Behind the roll reducer of a robot's forearm lies a room full of grease. The rest of the hollow aluminium forearm must stay dry, although a drive tube passes through its middle.

- Seat: a 228 mm bore, 18 mm long, open toward the reducer; it ends at a ledge 2 mm wide, where the forearm narrows to 224 mm
- The reducer ends 19 mm from the ledge
- Fresh grease enters through a 5 mm drilling in the bore's wall, centred 13 mm from the ledge, and must not be blocked
- Drive tube: 40 mm, on the same axis, up to 2,360 rpm
- Its lip seal measures 40 by 47 by 4 mm
- Greasing pressure: up to 1 bar, toward the ledge
- Low mass, as it rides on the arm; 60 a year

The grease pushes toward the ledge, so a loose disc that leans on it needs no screws. I turn one from 6061 bar, which is light and expands with the forearm around it.

The disc is 227.9 mm across. The 0.1 mm of play is filled with sealing compound, which also holds it when there is no pressure. At 8 mm thick it ends 2.5 mm short of the grease drilling. At 1 bar the stress at its hole is about 2.5 × 0.1 × (112 / 8)² = 49 MPa, well within the alloy.

In the middle, a 47 mm seat opens toward the grease and takes the lip seal. It is 5 mm deep, so the 4 mm seal sits 1 mm below the face. Behind it, 3 mm of metal narrows to 44 mm. That lip keeps the seal from being pushed through, and clears the spinning tube by 2 mm all round.

The model, in CadQuery:

```python
"""Seal plate. z runs along the forearm: the grease side is at z = 221, and the side that leans on the ledge at z = 229."""

import cadquery as cq

BOND = 0.1  # play of the disc in its bore, filled with sealing compound
SHAFT_BORE = 44  # the disc's hole is as wide as the bore of shaft number 4
SEAL_PLATE_D, SEAL_PLATE_Z, SEAL_PLATE_T = 228, 221, 8  # shuts the J4 reducer's room in the forearm
LIP_SEAL = (40, 47, 4)  # on the J5 shaft; it keeps the elbow's grease out of the forearm
EDGE = 0.5  # corner chamfers

PLATE_FRONT = SEAL_PLATE_Z + SEAL_PLATE_T
SEAT_END = SEAL_PLATE_Z + 1 + LIP_SEAL[2]

outer = (SEAL_PLATE_D - BOND) / 2
seat = LIP_SEAL[1] / 2
bore = SHAFT_BORE / 2

result = (
    cq.Workplane("XZ")
    .polyline(
        [
            # outside
            (outer - EDGE, SEAL_PLATE_Z),
            (outer, SEAL_PLATE_Z + EDGE),
            (outer, PLATE_FRONT - EDGE),
            (outer - EDGE, PLATE_FRONT),
            # bore
            (bore + EDGE, PLATE_FRONT),
            (bore, PLATE_FRONT - EDGE),
            (bore, SEAT_END + EDGE),
            (bore + EDGE, SEAT_END),
            # lip seal's seat
            (seat, SEAT_END),
            (seat, SEAL_PLATE_Z + EDGE),
            (seat + EDGE, SEAL_PLATE_Z),
        ]
    )
    .close()
    .revolve(360, (0, 0, 0), (0, 1, 0))
)
```
